Job: close a wind sensor's head from above and carry its vane. Datum: vane axis and seam (z = 0).

- Two 3 x 8 x 4 bearings, outer faces at z = 22 and 37.
- Vane: rim at z = 23.8; its hollow has radius 20.9 there and 19.6 at z = 27.5. An inner ring of radius 6.9 hangs down to z = 32. Nothing may rub.
- Lower half: spigot of radius 25.2 to z = 6, narrowing to 24.7 from z = 7.5 to 8.5, then 23.7 to z = 10.5, carrying a 1.5 mm O-ring.
- Board top at z = 9, to be held down. Tapping screws, 2.9 mm, come up to z = 19 at radius 12.5 (0, 110, 240 degrees).
- Arm: 12.7 mm tube falling 20 degrees aft, axis crossing the seam 23 mm aft, with a 4 mm hole on top, square to the axis and meeting it 39 mm aft. M3 nuts wait below at 31.5 and 44 mm aft, 12 mm each side.
- 12 N side load; IP66, sun, salt. 3,000 yearly.

The vane's bearings must be in line, so one tower holds both, in one piece of injection-moulded ASA. Their 8.08 mm seats let the rings slip in for bonding.

A lip seal would hold the vane in light wind. Instead, a neck of 19 mm radius rises to z = 27.5 inside the vane's rim, and the tower, 11.6 mm across, stands inside its inner ring. Water has to climb both.

The bore over the O-ring has a radius of about 24.87 mm and squeezes the ring 22 percent. Its mouth opens to 25.35 mm, wider than the ring, so the edges of the arm's opening pass without cutting it.

Three posts press on the board and take the tapping screws. The half socket has four bosses for M3 screws. Its peg enters the arm's hole and keeps the head upright. The peg leans with the arm, so its flanks slope 23 degrees and still release along the mould's pull.

The part in CadQuery (millimetres):

```python
"""Upper shell."""

from math import cos, radians, sin, tan
import cadquery as cq

DRAFT, BLEND = 1, 1
ARM_D, ARM_ANGLE = 12.7, 20
SLOPE = tan(radians(ARM_ANGLE))
ALONG, ACROSS = cq.Vector(1, 0, SLOPE).normalized(), cq.Vector(-SLOPE, 0, 1).normalized()
HEAD_R, WALL, SEAM_GAP = 27.3, 2.2, 0.3
DECK_R, DECK_Z, UPPER_ARC = 24.3, 22.5, 90
SKIRT_R, SKIRT_Z, LOWER_ARC = 18, -35, 73
NECK_R = 19
NECK_Z = 27.5
LAP_R = 24.85
LIP_Z = 10.5
MOUTH_R, MOUTH_Z, LEAD_IN = 25.35, 6.5, 1.4  # the lap's mouth clears the O-ring until that has passed the arm's seat
POST_R, POST_D, POST_ANGLES = 12.5, 6.8, (0, 110, 240)  # uneven, so that the board fits one way
KINK_X, SOCKET_D, SOCKET_L = -23, 20.5, 30
BOSS_X, BOSS_Y, BOSS_W, BOSS_H = (-44, -31.5), 12, 9, {1: 5.5, -1: 7.5}
WEB_Y, WEB_STEP = 13.5, 1.3
HEAD_SEAT = 3.7
PEG_D, PEG_H, PEG_X = 4, 1.5, -39  # keeps the head upright
BEARING_D = 8
BEARING_W = 4
TOWER_D, TOWER_BORE = 11.6, 6.8
SEAT_PLAY = 0.08
VANE_TOWER = (22, 37)
BOARD_TOP = 9
SOCKET_SPLIT = cq.Plane((KINK_X, 0, 0), ALONG, ACROSS)
SOCKET_AXIS = cq.Plane((KINK_X, 0, 0), (0, 1, 0), ALONG * -1)
POSTS = [(POST_R * cos(radians(a)), POST_R * sin(radians(a))) for a in POST_ANGLES]
BOSSES = [(x, side * BOSS_Y, (x - KINK_X) * SLOPE) for x in BOSS_X for side in (-1, 1)]


def lean(height, degrees=DRAFT):
    return abs(height) * tan(radians(degrees))


def turned(*outline):
    """A body of revolution about z, from corners (r, z), or (r, z, radius) if they are rounded."""
    points = [corner[:2] for corner in outline]
    section = cq.Sketch().polygon([*points, points[0]])
    for r, z, radius in (corner for corner in outline if len(corner) == 3):
        section = section.reset().vertices(cq.selectors.NearestToPointSelector((r, z, 0))).fillet(radius)
    return cq.Workplane("XZ").placeSketch(section.reset()).revolve(360, (0, 0, 0), (0, 1, 0))


def pin(d, start, end, draft=0.6):
    """A round pin on z that is d across at its end and widens toward its start."""
    return turned((0, start), (d / 2 + lean(end - start, draft), start), (d / 2, end), (0, end))


def beyond_seam(side, gap=SEAM_GAP / 2, reach=90):
    """All that lies above (1) or below (-1) the seam of the head."""
    return (
        cq.Workplane("XZ", origin=(0, 0, side * gap))
        .polyline([(KINK_X - reach, -reach * SLOPE), (KINK_X, 0), (reach, 0), (reach, side * reach), (KINK_X - reach, side * reach)])
        .close()
        .extrude(reach, both=True)
    )


def socket_bosses(side):
    """Two screw bosses and the web between them, on each flank of the socket."""
    top = side * BOSS_H[side] * ALONG.x
    level = lambda x: (x, 0, (x - KINK_X) * SLOPE - side * 4)
    beyond = lambda height: cq.Workplane(SOCKET_SPLIT).workplane(offset=height).rect(200, 200).extrude(side * 50)
    web = (
        cq.Workplane("XY", origin=level(sum(BOSS_X) / 2))
        .rect(BOSS_X[1] - BOSS_X[0], 2 * WEB_Y)
        .extrude(side * 20, taper=DRAFT)
        .cut(beyond(top - side * WEB_STEP))
    )
    socket = cq.Workplane("XY")
    for x in BOSS_X:
        socket = socket.union(
            cq.Workplane("XY", origin=level(x)).slot2D(2 * BOSS_Y + BOSS_W, BOSS_W, 90).extrude(side * 20, taper=DRAFT)
        )
    return (
        socket.cut(beyond(top))
        .faces(cq.selectors.ParallelDirSelector(ACROSS))
        .edges()
        .fillet(0.5)
        .union(web)
    )


def shell_outside(side):
    """The egg and the socket that blends into it, above (1) or below (-1) the seam."""
    return (
        cq.Workplane("XZ")
        .moveTo(0, SKIRT_Z)
        .lineTo(SKIRT_R, SKIRT_Z)
        .radiusArc((HEAD_R, 0), -LOWER_ARC)
        .radiusArc((DECK_R, DECK_Z), -UPPER_ARC)
        .lineTo(0, DECK_Z)
        .close()
        .revolve(360, (0, 0, 0), (0, 1, 0))
        .union(arm_seat(SOCKET_D, -8, SOCKET_L))
        .edges("%BSPLINE")
        .fillet(BLEND)
        .union(socket_bosses(side))
        .intersect(beyond_seam(side))
    )


def arm_seat(d, start, end):
    return cq.Workplane(obj=pin(d, start, end, 0).val().moved(cq.Location(SOCKET_AXIS)))


def bearing_bore(tower):
    """Two straight bearing seats with lead-ins, back to back."""
    (low, high), middle = tower, sum(tower) / 2
    seat, free = (BEARING_D + SEAT_PLAY) / 2, TOWER_BORE / 2
    half = lambda end, way: [(0, end), (seat + 0.2, end), (seat, end + way * 0.4), (seat, end + way * BEARING_W), (free, end + way * BEARING_W)]
    return turned(*half(low, 1), (free - lean(middle - low - BEARING_W), middle), *half(high, -1)[::-1])


tower, ceiling, gland_top = TOWER_D / 2, NECK_Z - WALL, LIP_Z + 0.2
lead_in = (MOUTH_R + lean(MOUTH_Z + 8), -8), (MOUTH_R, MOUTH_Z), (LAP_R + 0.03, MOUTH_Z + LEAD_IN)  # for the O-ring
room = turned((0, -8), *lead_in, (LAP_R, gland_top), (LAP_R - 0.9, gland_top), (DECK_R - 1.9, DECK_Z - WALL, 1), (NECK_R - 1.9, DECK_Z - WALL, 1),
              (NECK_R - 2, ceiling, 0.6), (tower + 0.1, ceiling, 0.8), (tower, VANE_TOWER[0]), (0, VANE_TOWER[0]))
for x, y in POSTS:
    room = room.cut(pin(POST_D, NECK_Z, BOARD_TOP).translate((x, y, 0)))

neck = turned((0, DECK_Z - 1), (NECK_R + 0.12, DECK_Z - 1), (NECK_R, NECK_Z, 1), (tower + 0.2, NECK_Z, 1), (tower, VANE_TOWER[1]), (0, VANE_TOWER[1]))
peg_place = cq.Location(SOCKET_SPLIT) * cq.Location(cq.Vector((PEG_X - KINK_X) / ALONG.x, 0, ARM_D / 2))
peg = pin(PEG_D - 2 * lean(PEG_H, ARM_ANGLE + 3), 0.6, -PEG_H, ARM_ANGLE + 3).val().moved(peg_place)
shell = (
    shell_outside(1)
    .union(neck)
    .cut(room)
    .cut(arm_seat(ARM_D, -2, SOCKET_L + 1))
    .union(cq.Workplane(obj=peg))
    .cut(bearing_bore(VANE_TOWER))
)
for x, y in POSTS:
    shell = shell.cut(pin(2.1, BOARD_TOP, ceiling - 0.5).translate((x, y, 0)))
    shell = shell.cut(pin(3.1, BOARD_TOP, BOARD_TOP + 1).translate((x, y, 0)))
for boss in BOSSES:
    shell = shell.cut(pin(3.4, -3, HEAD_SEAT).translate(boss))
    shell = shell.cut(pin(6, 12, HEAD_SEAT).translate(boss))

result = shell
```
